The driven wheel of a small mopping robot is a rubber tyre on this hub. Distances are from the robot's centre along the axle.

- Axle: stainless, with a knurled end Ø3.2 from 18.4 to 28 mm; at 18.4 it steps up to Ø4. The hub is pushed on from outside.
- Tyre: Ø30, 10 mm wide, from 19 to 29 mm, with a bore of Ø23.6. It is stretched on by hand, and its bore can be moulded to suit whatever holds it.
- The wheel carrier's wall is at 18 mm, and a bush in it ends at 18.2 mm.
- The tyre must neither creep off sideways nor turn on the hub when wet.
- Torque: 50 mN·m as the tyre skids, 310 if the wheel jams. The wheel carries up to 7 N.
- 100,000 a year.

A press fit on a thin knurled axle needs a tough plastic that water leaves alone, so the hub is moulded in acetal. The bore is 3.12 mm, 0.08 under the axle, a stretch of 2.6 %. It is gripped over nearly the whole 9.6 mm, in a boss with 1.8 mm of wall. The boss stands 0.6 mm inward of the rim and stops on the axle's step, 0.2 mm clear of the bush.

The rim is Ø24 and 1.5 mm thick, joined to the boss by a 1.7 mm web. It stretches the tyre's bore by 0.4 mm.

Friction alone can't be trusted when wet. A bead 0.6 mm high round the middle keeps the tyre from creeping sideways. Eight ribs, 1.6 mm wide and 0.8 mm high, drive it. If the wheel jams they share 310 / 12 = 26 N, about 3 N each.

The mould parts on the bead, so the seam and the gate's scar lie under the tyre.

The part in OpenSCAD (millimetres):

```openscad
// Drive hub. z runs outward along the axle from the rim's inner face, 19 mm from the robot's centre.
// The wheel is on the robot's -x side, so the axle's own places (AXLE_..._X) are negative.

$fn = 96;
eps = 0.01;

DRAFT = 1;
THIN = 1.7;  // wall of the drive's mouldings
PRESS = 0.08;
END_PLAY = 0.2;
WHEEL_W = 10;
TRACK = 48;
RIM_D = 24;
// ribs on a hub's rim, which drive its tyre
KEYS = 8;
KEY_W = 1.6;
KEY_H = 0.8;
WHEEL_X = (TRACK - WHEEL_W) / 2;
CHEEK_X = 18;
AXLE_TIP_D = 3.2;
AXLE_TIP_X = -28;
AXLE_BUSH_END = CHEEK_X + 0.2;
AXLE_STEP_X = -AXLE_BUSH_END - END_PLAY;

hole = AXLE_TIP_D - PRESS;
boss_d = AXLE_TIP_D + 3.6;
start = -AXLE_STEP_X - WHEEL_X;
end = -AXLE_TIP_X - WHEEL_X;

r = RIM_D / 2;
middle = WHEEL_W / 2;

function lean(height, draft = DRAFT) = abs(height) * tan(draft);

// Half profile of a drafted post, d across at its tip.
module boss(d, root, tip) {
    polygon([[0, root], [d / 2 + lean(tip - root), root], [d / 2, tip], [0, tip]]);
}

// Half profile of a bore with a lead-in at both ends.
module seat(d, z0, z1) {
    polygon([
        [-1, z0 - eps], [d / 2 + 0.2, z0 - eps], [d / 2 + 0.2, z0], [d / 2, z0 + 0.3],
        [d / 2, z1 - 0.3], [d / 2 + 0.2, z1], [d / 2 + 0.2, z1 + eps], [-1, z1 + eps]
    ]);
}

module key() {
    rotate([90, 0, 0])
        linear_extrude(KEY_W, center = true)
            polygon([
                [r - 1, 0.6], [r - 0.2, 0.6], [r + KEY_H - 0.1, 1.6], [r + KEY_H, middle + 0.4],
                [r + KEY_H - 0.1, WHEEL_W - 1.6], [r - 0.2, WHEEL_W - 0.6], [r - 1, WHEEL_W - 0.6]
            ]);
}

// Web and rim, with a ridge round the rim's middle.
module rim_profile() {
    polygon([
        [0, middle - THIN], [r - 1.6, middle - THIN], [r - 1.5, 0], [r - 0.4, 0],
        [r - 0.05, 0.5], [r, middle - 1], [r + 0.6, middle - 0.4], [r + 0.6, middle + 0.4],
        [r, middle + 1], [r - 0.05, WHEEL_W - 0.5], [r - 0.4, WHEEL_W], [r - 1.5, WHEEL_W],
        [r - 1.6, middle], [0, middle]
    ]);
}

module wheel() {
    rotate_extrude()
        difference() {
            union() {
                rim_profile();
                boss(boss_d, middle - THIN, start);
                boss(boss_d, middle, end);
            }
            seat(hole, start, end);
        }
    for (i = [0 : KEYS - 1])
        rotate([0, 0, (i + 0.5) * 360 / KEYS])
            key();
}

wheel();
```
